- Protects a clockwork movement that sticks through a trap's wall into the animal's space, from claws, dirt and wet.
- Datum: the seat on the frame's back, at the timer's centre.
- The movement is 44 mm in diameter and reaches 15 mm behind the seat.
- The frame has four 3.1 mm holes, 77 mm apart across and 50 mm apart in height.
- 4.0 mm behind the seat stands a plate with a 51 mm round hole, which the cover must pass through. Any rim has to fit in front of that plate.
- Cut mesh wires end 49.4 mm to each side of the centre.
- Water that gets in must find its way out; the trap stands upright.
- Volume: 30,000 a year.

A seamless cup keeps claws and wet out better than a folded box with open corners. It is drawn from 0.6 mm galvanised DX51D. The depth is 17 mm on a 47 mm bore, a ratio of 0.36, so one draw is enough. The closed end has a radius of 2.4 mm inside and 3.0 mm outside to let the metal flow. Without it, wall and end would meet there in a sharp corner, and a punch that sharp would tear the sheet.

Inside, the movement has 1.5 mm of air all round, 2 mm at the end, and 1.4 mm between its edge and the end's radius. Outside, the cup is 48.2 mm across and passes the 51 mm hole with 1.4 mm to spare.

The flange is 89 × 59 mm, flat, and thin enough to lie between the frame and the plate behind it. It carries the four rivet holes and stays 4.9 mm short of the cut wires at its sides. A 3 mm drain is pierced through the lowest line of the wall after drawing, so it stays round.

The model, in CadQuery:

```python
"""Timer cover. Z runs from the seat into the trap, and +Y points down."""

import cadquery as cq

THIN = 0.6
RIVET_HOLE = 3.1
TIMER_RIVETS = (77, 50)
COVER_D, COVER_H, COVER_R, COVER_FLANGE, DRAIN_D = 47, 17, 2.4, (89, 59), 3


def cup(grow, top, reach):
    """The timer cover's inside, grown all round, with its flange out to reach."""
    r = COVER_D / 2 + grow
    root = COVER_R + THIN - grow
    nose = COVER_R + grow  # lets the metal flow round the punch
    return (
        cq.Workplane("XZ")
        .moveTo(0, top)
        .lineTo(reach, top)
        .lineTo(reach, grow)
        .lineTo(r + root, grow)
        .tangentArcPoint((r, grow + root), relative=False)
        .lineTo(r, COVER_H + grow - nose)
        .tangentArcPoint((r - nose, COVER_H + grow), relative=False)
        .lineTo(0, COVER_H + grow)
        .close()
        .revolve(360, (0, 0), (0, 1))
    )


outline = (
    cq.Workplane("XY")
    .rect(*COVER_FLANGE)
    .extrude(2 * COVER_H)
    .edges("|Z")
    .fillet(4)
    .faces("<Z")
    .workplane(origin=(0, 0, 0))
    .rarray(*TIMER_RIVETS, 2, 2)
    .hole(RIVET_HOLE)
)

# drain at its lowest line
drain = cq.Workplane("XZ").center(0, COVER_H / 2).circle(DRAIN_D / 2).extrude(-COVER_D)

cover = (
    cup(THIN, -1, COVER_FLANGE[0])
    .cut(cup(0, -1, COVER_FLANGE[0]))
    .intersect(outline)
    .cut(drain)
)

result = cover
```
